- Carries two of the four levelling feet under a fruit peeler's sheet-metal base, and one edge of its bottom cover.
- Datum: midway between the two feet; y along the line through them, x toward the middle of the machine.
- Feet: M12 stems from below at y = ±192, each in a hexagon weld nut (DIN 929), 19 across flats, on the upper side; its locating collar, 14.8 across, points down into the bar.
- Base: 2 mm stainless sides with inner faces at y = ±220.5, and an end sheet with its inner face at x = −35.
- Bottom cover: M5 screws from below at x = 0, y = −130, 0 and 130.
- Load: on an uneven floor two feet may carry everything, 470 N each.
- Wet floor, daily washing.
- 400 a year.

The bar is 304 plate, like the sheet it is welded to, so one weld procedure serves and it doesn't rust on a wet floor. It is a plain rectangle, laser cut and tapped.

It is 441 long and 60 wide, so it touches both sides and the end sheet and can be welded to all three. It reaches 25 mm past the feet, which leaves room to weld round the nuts. The foot holes are 15 mm, so that the nuts' 14.8 mm collars drop in and centre them. The usual 13.5 mm clearance hole for M12 would be 1.3 mm too small for the collars, and the nuts wouldn't seat.

Thickness is 6 mm. Each foot stands 28.5 mm from a side, so 470 N bends the bar with 13.4 Nm. Across the 15 mm foot hole, 45 mm of width remains, and the stress is 50 MPa, well under the roughly 200 MPa at which 304 yields. Six millimetres also gives the M5 cover screws more than seven turns of thread, so they need no nuts.

CAD program (CadQuery, mm):

```python
"""Foot bar."""

import cadquery as cq

sheet = 2
bar = 6
base_w = 445
foot_x, foot_y = 37, 192
foot_bar_w = 60
cover_ys = (-130, 0, 130)
foot_hole = 15  # takes the weld nut's 14.8 collar

result = (
    cq.Workplane("XY")
    .center(sheet + foot_bar_w / 2 - foot_x, 0)
    .rect(foot_bar_w, base_w - 2 * sheet)
    .extrude(bar)
    .faces(">Z")
    .workplane(origin=(0, 0, 0))
    .pushPoints([(0, -foot_y), (0, foot_y)])
    .hole(foot_hole)
    .pushPoints([(0, y) for y in cover_ys])
    .hole(5)
)
```
